- Weatherproof hood over a delivery robot's cameras and computer; its top is the deck.
- Datum: floor under the rear axle's middle; x left, y backward, z up. The deck is at z = 645.
- Below: a shoulder at z = 470, half width 217, from y = -453 to 121, with a foam seal squeezed to 4.
- Five cameras at z = 505: ahead at x = 0 and 109, one each side at y = -165, one behind. Each looks through a window in a bezel, whose 24.8 mm neck is bonded into the hood.
- A 56 mm speaker cone ahead at x = -93, z = 520. A duct bonded inside the hood seals round it, and lets rain out again by the lowest slot.
- Through the deck: 20 mm load spacers (x ±125, y -285 and -65); key ways of 12 (x ±140, y -352 and 8); a 22.5 stop button (-95, 12); 20 mm cable seals (40, -358), (2, 17), (-28, 19); M4 screws (±69, -376), (38, 14), (138, 27).
- A bonded metal plate under the deck carries fittings; cargo loads pass through the spacers.
- Sun, rain. 12 a year.

The hood is large, about 424 x 564 x 171, but bears little: cargo goes through the metal spacers and fittings hang on the plate. It needs to be light, tight and steady in sunlight. White ASA, vacuum formed, does that with one form and no paint.

Forming asks for draft. The front and sides lean in by 11 over 171, nearly 4 degrees, and the back slopes by 62. The top edge is rounded to 8. The wall is 3 mm on average, and the hem ends at z = 474, on the 4 mm seal. Forming spreads the 0.23 m2 within the hem over about 0.49, so the sheet starts at about 6 mm, and is blown up before the form rises, to keep the wall more even.

All openings are cut afterwards, the round ones in a jig. The camera ports are 25 mm. The speaker gets seven slots, 5 high at a pitch of 9, within a 66 mm circle, a little larger than its cone.

The holes at the spacers are 20.5, so the spacers pass through without the plastic being clamped. The cargo's screws would slacken on plastic as it creeps.

The model, in build123d:

```python
"""Module shell."""

import functools
import math
from bisect import bisect
from itertools import accumulate
from build123d import *

X = Vector(1, 0, 0)
Z = Vector(0, 0, 1)
CUT = Mode.SUBTRACT
SIDES = (1, -1)
CLEAR = {3: 3.4, 4: 4.5, 5: 5.5, 6: 6.6, 8: 8.4, 12: 12.5}  # clearance holes


def paired(*spots):
    """Each spot on the left, and its mirror image on the right."""
    return [(side * x, *rest) for side in SIDES for x, *rest in spots]


def facing(point, way, across=None):
    """A place whose z points along way."""
    return Plane(origin=point, x_dir=across, z_dir=way).location


MODULE_ROWS = ((474, 212, -449, 115, 4.2, 6.5), (520, 209, -446, 93, 4.2, 6.3), (570, 206, -443, 68, 4.2, 6),
               (600, 204, -441, 58, 4.2, 6), (645, 201, -438, 53, 4.2, 6))
DECK = MODULE_ROWS[-1][0]
WALL = 3
MODULE_EDGE_R = 8
POST = 20
GROMMET_HOLE = 20
MODULE_BOLTS = paired((140, -352), (140, 8))
KEY_HOLE = 12
FLOOR_FRONT = -418
MODULE_POST_X = 125
BOX_RAIL_Y = (-285, -65)
PORT_Z = 505
PORT_X = 109
PORT_Y = -165
PORT_HOLE = 25
GRILLE_X, GRILLE_Z, GRILLE_D, GRILLE_SLOT, GRILLE_PITCH = -93, 520, 66, 5, 9
STOP_AT, STOP_HOLE, DECK_GROMMETS = (-95, 12), 22.5, ((40, -358), (2, 17), (-28, 19))  # IEC 60947-5-1 hole
STAND_BOLTS, BRACKET_BOLTS = paired((69, -376)), ((38, 14), (138, 27))


def holes(d, spots, way, depth):
    with Locations(*[facing(Vector(spot) + way * (depth / 2), way) for spot in spots]):
        Cylinder(d / 2, depth, mode=CUT)


def level(spots, z):
    return [(x, y, z) for x, y in spots]


def row_at(rows, z):
    """The row at height z, on curves through the given rows that never overshoot them."""
    rates = [[(v - u) / (b[0] - a[0]) for u, v in zip(a, b)] for a, b in zip(rows, rows[1:])]
    inner = [[2 * p * q / (p + q) if p * q > 0 else 0 for p, q in zip(a, b)] for a, b in zip(rates, rates[1:])]
    slopes = [rates[0], *inner, rates[-1]]
    k = min(max(bisect([row[0] for row in rows], z) - 1, 0), len(rows) - 2)
    h = rows[k + 1][0] - rows[k][0]
    t = (z - rows[k][0]) / h
    return [(1 + 2 * t) * (1 - t) ** 2 * a + t * (1 - t) ** 2 * h * p + t * t * (3 - 2 * t) * b + t * t * (t - 1) * h * q
            for a, b, p, q in zip(rows[k], rows[k + 1], slopes[k], slopes[k + 1])]


def skin_point(rows, z, turn):
    """turn runs from -90 at the nose through 0 on the left to 90 at the tail."""
    _, half, front, back, n_front, n_back = row_at(rows, z)
    c, s = math.cos(math.radians(turn)), math.sin(math.radians(turn))
    n = n_back if s > 0 else n_front
    r = (abs(c) ** n + abs(s) ** n) ** (-1 / n)
    return Vector(half * r * c, (front + back) / 2 + (back - front) / 2 * r * s, z)


def skin_normal(rows, z, turn):
    along = skin_point(rows, z, turn + 0.1) - skin_point(rows, z, turn - 0.1)
    return along.cross(skin_point(rows, z + 0.1, turn) - skin_point(rows, z - 0.1, turn)).normalized()


def under_skin(rows, z, turn, depth):
    n = skin_normal(rows, z, turn)
    return skin_point(rows, z, turn) - Vector(n.X, n.Y, 0) * (depth / (1 - n.Z ** 2))


def turn_where(rows, z, x=None, y=None):
    """The turn at which the front of the skin reaches x, or its left side reaches y."""
    low, high = (-180, 0) if y is None else (-90, 90)
    for _ in range(30):
        turn = (low + high) / 2
        p = skin_point(rows, z, turn)
        low, high = (turn, high) if (p.X < x if y is None else p.Y < y) else (low, turn)
    return turn


def skin_section(rows, z, depth, whole=False, steps=28):
    points = [under_skin(rows, z, -90 + 180 * k / steps, depth) for k in range(steps + 1)]
    ways = [X * points[1].X, X * -points[-2].X]
    left = Edge.make_spline(points, ways, parameters=list(range(steps + 1)), scale=False)
    return Wire([left, left.mirror(Plane.YZ) if whole else Edge.make_line(points[-1], points[0])])


@functools.cache
def skin(rows, depth=0, whole=False, count=20):
    """The solid that lies depth under the skin: its left half, or the whole."""
    fine = [rows[0][0] + (rows[-1][0] - min(depth, WALL) - rows[0][0]) * k / 800 for k in range(801)]
    side = [skin_point(rows, z, 0) for z in fine]
    run = [0, *accumulate((b - a).length for a, b in zip(side, side[1:]))]
    levels = [fine[bisect(run, run[-1] * k / count) - 1] for k in range(count)] + [fine[-1]]
    return Solid.make_loft([skin_section(rows, z, depth, whole) for z in levels])


def port_place(turn):
    return facing(skin_point(MODULE_ROWS, PORT_Z, turn), skin_normal(MODULE_ROWS, PORT_Z, turn))


SIDE_TURN = turn_where(MODULE_ROWS, PORT_Z, y=PORT_Y)
PORTS = [port_place(turn) for turn in (-90, turn_where(MODULE_ROWS, PORT_Z, x=PORT_X), SIDE_TURN, 180 - SIDE_TURN, 90)]
MODULE_POSTS = paired(*[(MODULE_POST_X, y) for y in BOX_RAIL_Y])
DECK_BOLTS = [*STAND_BOLTS, *BRACKET_BOLTS]
DECK_HOLES = ((KEY_HOLE, MODULE_BOLTS), (GROMMET_HOLE, DECK_GROMMETS), (STOP_HOLE, [STOP_AT]))
ROOF_HOLES = (*DECK_HOLES, (CLEAR[4], DECK_BOLTS), (POST + 0.5, MODULE_POSTS))
GRILLE = [(GRILLE_Z + k * GRILLE_PITCH, round(math.sqrt(GRILLE_D ** 2 - (2 * k * GRILLE_PITCH) ** 2))) for k in range(-3, 4)]


def module_form(depth=0):
    with BuildPart() as part:
        add(skin(MODULE_ROWS, depth, whole=True, count=12))
        fillet(part.faces().sort_by(Axis.Z)[-1].edges(), MODULE_EDGE_R - depth)
    return part.part


with BuildPart() as part:
    add(module_form())
    add(module_form(WALL), mode=CUT)
    with Locations(*PORTS):
        Cylinder(PORT_HOLE / 2, 14, mode=CUT)
    with BuildSketch(Plane.XZ.offset(-FLOOR_FRONT)):
        for z, length in GRILLE:
            with Locations((GRILLE_X, z)):
                SlotOverall(length, GRILLE_SLOT)
    extrude(amount=40, mode=CUT)
    for d, spots in ROOF_HOLES:
        holes(d, level(spots, DECK + 1), -Z, WALL + 2)

result = part.part
```
